A thyristor bay, 736 mm wide, needs a front door through which staff scan joints for heat and change fans. x is from the bay's left side, z from the room floor.

- The frame's face lies 40 mm behind the door's. Neighbours leave x -4 to 741 free; the roof is at z 2265.
- Hinge axis: x 718, 12 mm behind the door's face, hinges at z 285, 1025 and 2000; swing 110°.
- Flush latch, body 80 x 28 mm, centred at x 96, z 1017. The door stops on the frame at this side.
- Seven infrared windows, thread M75, 0.6 kg each, at x/z 611/2078, 380/2025, 176/2003, 192/1845, 611/1670, 266/1482 and 561/1416.
- A fan drawer, x 108 to 656, z 180 to 260, passes through. Its hatch, up to z 274, has M5 screws at x 93 and 671, z 180 and 236.
- Cooling air enters between hatch and z 800; no 12 mm finger may.
- 40 a year.

Forty doors a year don't pay for a press tool, so this one is turret punched from 2 mm DC01 and folded into a pan, 726 x 2141 mm. The turret also forms the louvres, which a laser can't.

The flanges stiffen the sheet and give the hinges a corner to be welded into. Three are 32 mm deep. The one at the latch is 40, so it alone meets the frame and is the stop.

Air enters by 48 louvres in four columns, from z 327 to 542. Each opens downward with a gap of 5 mm, too narrow for a 12 mm finger.

The windows have holes of 75.5 mm for their M75 threads. The hatch opening, 556 x 86 mm, leaves the drawer 4 mm at each side and above, and 2 mm below. Four M5 threads hold the hatch. They have only 2.5 turns in 2 mm, enough for a light cover.

Powder coating follows once the hinges are welded on.

The model, in FreeCAD:

```python
"""Switch door."""

import math

import FreeCAD as App
import Part
from FreeCAD import Vector

BEND_R = 3  # inside
SKIN_T = 2
FRAME_FRONT = 40
DOOR_D = 32  # the latch side reaches back to the frame and is the stop
DOOR_TOP = 2265
TWIN_DOOR_Z = 124
SWITCH_DOOR = (4, 730)
LOUVRE_L = 96
LOUVRE_W = 11
LOUVRE_H = 7
SWITCH_LOUVRES = ((389, 327), (113, 18.5), (4, 12))
LATCH_X = 62
LATCH_Z = 1017
LATCH_MID = 30
LATCH_CUP = (80, 28)
PORT_THREAD = 75
PORTS = ((611, 2078, -10), (380, 2025, -10), (176, 2003, 27), (192, 1845, -10), (611, 1670, -10), (266, 1482, 27), (561, 1416, -10))  # x, z, and the window's turn in degrees, which its round hole doesn't need
HATCH_X = 382
HATCH_Z = 221
HATCH_OPENING = (556, 86)
HATCH_SCREWS = [(sx * 289, z) for sx in (-1, 1) for z in (15, -41)]


def windows(size, at):
    w, h = size
    return [Part.makeBox(w, SKIN_T, h, Vector(x - w / 2, 0, z - h / 2)) for x, z in at]


def holes(d, at):
    return [Part.makeCylinder(d / 2, SKIN_T, Vector(x, 0, z), Vector(0, 1, 0)) for x, z in at]


def profile(points, way):
    return Part.Face(Part.makePolygon(points + points[:1])).extrude(way)


def folded(x0, x1, left_depth, right_depth, length, t):
    """Sheet along x with both ends folded toward +y, extruded along +z."""
    inside, outside = BEND_R, BEND_R + t
    a, b = x0 + outside, x1 - outside  # the middles of the bends
    k = math.sqrt(0.5)

    def line(p, q):
        return Part.LineSegment(Vector(*p), Vector(*q)).toShape()

    def arc(p, q, s):
        return Part.Arc(Vector(*p), Vector(*q), Vector(*s)).toShape()

    section = Part.Wire([
        line((x0, left_depth), (x0, outside)),
        arc((x0, outside), (a - outside * k, outside - outside * k), (a, 0)),
        line((a, 0), (b, 0)),
        arc((b, 0), (b + outside * k, outside - outside * k), (x1, outside)),
        line((x1, outside), (x1, right_depth)),
        line((x1, right_depth), (x1 - t, right_depth)),
        line((x1 - t, right_depth), (x1 - t, outside)),
        arc((x1 - t, outside), (b + inside * k, outside - inside * k), (b, t)),
        line((b, t), (a, t)),
        arc((a, t), (a - inside * k, outside - inside * k), (x0 + t, outside)),
        line((x0 + t, outside), (x0 + t, left_depth)),
        line((x0 + t, left_depth), (x0, left_depth)),
    ])
    return Part.Face(section).extrude(Vector(0, 0, length))


def pan(xs, zs, depth, left_depth, t=SKIN_T):
    """A sheet with its face on y = 0 and four flanges folded toward +y; the corners are notched."""
    (x0, x1), (z0, z1), bend = xs, zs, BEND_R + t
    sides = folded(x0, x1, left_depth, depth, z1 - z0 - 2 * bend, t)
    sides.translate(Vector(0, 0, z0 + bend))
    ends = folded(z0, z1, depth, depth, x1 - x0 - 2 * bend, t)
    ends.Placement = App.Placement(Vector(x1 - bend, 0, 0), App.Rotation(Vector(0, 1, 0), -90))
    return sides.fuse(ends).removeSplitter()


def louvre():
    """The form of one louvre, standing out toward -y from its cut edge on z = 0."""
    half = LOUVRE_L / 2
    side = profile([Vector(-half, 0, 0), Vector(-half, 0, LOUVRE_W), Vector(-half, -LOUVRE_H, 0)], Vector(LOUVRE_L, 0, 0))
    plan = profile(
        [Vector(-half, 0, 0), Vector(LOUVRE_H - half, -LOUVRE_H, 0), Vector(half - LOUVRE_H, -LOUVRE_H, 0), Vector(half, 0, 0)],
        Vector(0, 0, LOUVRE_W),
    )
    return side.common(plan).Solids[0]


def louvre_places(louvres):
    """The middles of their cut edges."""
    (middle, lowest), pitch, count = louvres
    return [(middle + (i - (count[0] - 1) / 2) * pitch[0], lowest + j * pitch[1]) for i in range(count[0]) for j in range(count[1])]


door = pan(SWITCH_DOOR, (TWIN_DOOR_Z, DOOR_TOP), DOOR_D, FRAME_FRONT)

form = louvre()
places = louvre_places(SWITCH_LOUVRES)
door = door.multiFuse([form.translated(Vector(x, 0, z)) for x, z in places]).removeSplitter()
door = door.cut([form.translated(Vector(x, SKIN_T, z)) for x, z in places])

cuts = windows((LATCH_CUP[0] + 0.6, LATCH_CUP[1] + 0.6), [(SWITCH_DOOR[0] + LATCH_X + LATCH_MID, LATCH_Z)])
cuts += holes(PORT_THREAD + 0.5, [(x, z) for x, z, _ in PORTS])
cuts += windows(HATCH_OPENING, [(HATCH_X, HATCH_Z)])  # the fan drawer passes here
cuts += holes(5, [(HATCH_X + x, HATCH_Z + z) for x, z in HATCH_SCREWS])
door = door.cut(cuts).removeSplitter()

result = door
Part.show(result)
```
